A worm shaft lies in a cast housing, and one end of its bore is open. Close it, and hold the bearing there against the worm's thrust of 1.2 kN.

From the housing's end face: the bore is 28 mm, and the bearing's outer face lies 8 mm down. Push on its outer ring only; the inner ring is 17 mm across, and the shaft's 12 mm end stands 2 mm above it. The face is a round boss of 46 mm with three M4 threads, 10 mm deep, on a 37 mm circle. One of them points toward a motor, 60 mm across, which lies parallel with its axis 54 mm from the worm's. On the side away from the motor the casting stands up to 4 mm above the face, round a 48 mm spot face. The motor reaches 35 mm past the face, and the screws must be reachable with it in place. Hose spray hits this corner. 120 a year.

The bearing is held by a pilot of 27.9 mm that reaches 8 mm into the bore. It is hollow at 22 mm, so it touches the outer ring alone, and the shaft's end turns free inside. The thrust of 1.2 kN puts about 6 MPa on that ring and 400 N on each screw.

The motor's side is 24 mm from the worm's axis, so the cap is 47 mm across. That covers the 46 mm boss and leaves 0.5 mm to the motor, and as much to the edge of the spot face.

A short cap would put one screw head deep down beside the motor, where only a long, slim driver reaches. This one is 38 mm long. It ends 3 mm past the motor, and the heads sit in counterbores at its end, in the open. The end wall is 10 mm thick, so spray meets solid metal there. Water can still run down the screw holes and creep under the flange, so the cap is fitted with liquid gasket on the housing's face, in an unbroken ring between the bore and the threads.

It is turned from aluminium bar, drilled, counterbored and anodised.

CAD program (FreeCAD, mm):

```python
"""Worm cap."""

from math import cos, radians, sin

import FreeCAD as App
import Part
from FreeCAD import Vector

CLEAR = {3: 3.4, 4: 4.5, 5: 5.5, 6: 6.6, 8: 9, 10: 11, 12: 13.5}
B6001 = (12, 28, 8, 17.1)
BARREL_D, BARREL_X, CAP_END, CAP_PCD = 46, (-50, 62), -88, 37
WORM_BEARINGS = (-42, 56)


def polar(r, angle):
    return r * cos(radians(angle)), r * sin(radians(angle))


def ring(pcd, count, start=45):
    return [polar(pcd / 2, start + 360 * k / count) for k in range(count)]


def holes(d, z0, z1, spots):
    return [Part.makeCylinder(d / 2, z1 - z0, Vector(x, y, z0)) for x, y in spots]


def spun(corners):
    """Revolves a half section given as (diameter, z) or (diameter, z, chamfer)."""
    at = [Vector(c[0] / 2, 0, c[1]) for c in corners]
    points = []
    for k, c in enumerate(corners):
        near = (at[k - 1], at[(k + 1) % len(at)])
        points += [at[k] + (n - at[k]).normalize() * c[2] for n in near] if len(c) == 3 else [at[k]]
    section = Part.Face(Part.makePolygon(points + [points[0]]))
    return section.revolve(Vector(0, 0, 0), Vector(0, 0, 1), 360)


WORM_CAP_L = BARREL_X[0] - CAP_END
WORM_CAP_GRIP = 32

pilot, seat = BARREL_X[0] - WORM_BEARINGS[0], B6001[1] - 0.1
cap = spun([(0, 28), (22, 28), (22, pilot), (seat, pilot, 0.5), (seat, 0), (BARREL_D + 1, 0, 0.5), (BARREL_D + 1, WORM_CAP_L, 1),
            (0, WORM_CAP_L)])
for hole in holes(CLEAR[4], 0, WORM_CAP_L, ring(CAP_PCD, 3, 0)):
    cap = cap.cut(hole)
for hole in holes(7.5, WORM_CAP_GRIP, WORM_CAP_L, ring(CAP_PCD, 3, 0)):
    cap = cap.cut(hole)

result = cap
Part.show(result)
```
